This part joins a drone motor's bell, shaft and propeller. Zero is the top of the front bearing's inner ring, heights go up.

- Bearing: inner ring 5.6 mm outside; touch nothing else of it. The ring pushes up with 11 N.
- Shaft: 3.99 mm h5, top end at 6.3 mm. It must stay put against 25 N at 130 C, and it goes in against trapped air.
- Bell: 8 mm H6 bore from 1.5 to 4.4 mm, then a recess up to 5 mm, 12.2 mm across with two flats 10.2 mm apart.
- Propeller: underside at 7.5 mm, 8.9 mm thick, on a sleeve with a 5.03 mm bore and a 0.5 mm chamfer below. An M5 nut, 5 mm high, clamps it with 1,000 N.

The propeller turns clockwise seen from above and takes up to 0.442 N m from the bell. The nut must be tightened without holding the blades. Make 3,000 a year.

The nut's 1,000 N on an M5 thread of 14.2 mm² is 70 MPa. 7075-T6 takes that easily and is light. Everything but the flats is turned from one bar, which keeps bearing, bell and propeller in line.

A 5.5 mm nose, 0.4 mm high, touches only the inner ring. The spigot is 7.98 mm, leaving room for retaining compound. The 12 mm collar has two flats 10 mm apart: their lower 0.6 mm keys it in the bell, and the rest takes a spanner.

The shaft's hole is 3.965 mm H6, tight enough to grip when the aluminium has grown. Its floor stops the shaft at 6.3 mm, and a 1.5 mm pocket, 4 mm deep, takes the air driven ahead.

The stud is 15.3 mm long. Its last 9 mm is threaded, left-handed so that propeller drag tightens the nut; the plain part below centres the sleeve. A 0.4 mm radius eases its root.

The model, in build123d:

```python
"""Hub. Heights here start 15.5 mm below the top of the front bearing's inner ring, which is the brief's zero."""

from functools import cache
from build123d import *

SHAFT_D = 4
BEARING_W = 4
FRONT_BEARING_Z = 11.5
LEAD_IN = 0.3
EDGE = 0.2
BELL_TOP_Z = 20.5
SPIGOT_D = 8
RECESS_DEPTH = 0.6
COLLAR_D, COLLAR_FLATS, SEAT_Z = 12, 10, 23
STUD_D = 5
STUD_L = 15.3
STUD_CHAMFER = 0.6
NOSE_D, NOSE_H = 5.5, 0.4  # bears on the inner ring only
SPIGOT_PLAY = 0.02  # for retaining compound; the shaft's press takes up part of it
JOURNAL_D = SHAFT_D - 0.01  # h5: 0.002 to 0.015 loose in both bearings
HUB_HOLE_D = JOURNAL_D - 0.025  # H6: the shaft is 0.012 to 0.025 tight, so that the hub still grips it when hot
SHAFT_TOP_Z = 21.8
AIR_D, AIR_DEPTH, AIR_POINT = 1.5, 4, 0.45  # a pocket drilled in the floor of the shaft's hole takes the air and oil that the shaft drives ahead of it
NOSE_Z = FRONT_BEARING_Z + BEARING_W
COLLAR_Z = BELL_TOP_Z - RECESS_DEPTH


def section(points):
    """Half section (radius, height) of a turned shape."""
    with BuildSketch(Plane.XZ) as half:
        Polygon(*points, align=None)
    return half.sketch


@cache
def make_hub():
    hole, spigot, stud, tip = HUB_HOLE_D / 2, (SPIGOT_D - SPIGOT_PLAY) / 2, STUD_D / 2, SEAT_Z + STUD_L
    half = section([(hole + LEAD_IN, NOSE_Z), (NOSE_D / 2, NOSE_Z), (NOSE_D / 2, NOSE_Z + NOSE_H), (spigot - LEAD_IN, NOSE_Z + NOSE_H), (spigot, NOSE_Z + NOSE_H + LEAD_IN),
                    (spigot, COLLAR_Z), (COLLAR_D / 2, COLLAR_Z), (COLLAR_D / 2, SEAT_Z - EDGE), (COLLAR_D / 2 - EDGE, SEAT_Z), (stud, SEAT_Z),
                    (stud, tip - STUD_CHAMFER), (stud - STUD_CHAMFER, tip), (0, tip), (0, SHAFT_TOP_Z + AIR_DEPTH + AIR_POINT), (AIR_D / 2, SHAFT_TOP_Z + AIR_DEPTH),
                    (AIR_D / 2, SHAFT_TOP_Z), (hole, SHAFT_TOP_Z), (hole, NOSE_Z + LEAD_IN)])
    with BuildPart() as hub:
        revolve(half, Axis.Z)
        fillet([e for e in hub.edges().filter_by(GeomType.CIRCLE) if abs(e.radius - stud) < 0.01 and abs(e.arc_center.Z - SEAT_Z) < 0.01], 2 * EDGE)
        with PolarLocations(COLLAR_FLATS / 2, 2):
            Box(COLLAR_D, COLLAR_D, tip, align=(Align.MIN, Align.CENTER, Align.MIN), mode=Mode.SUBTRACT)
    return hub.part


result = make_hub()
```
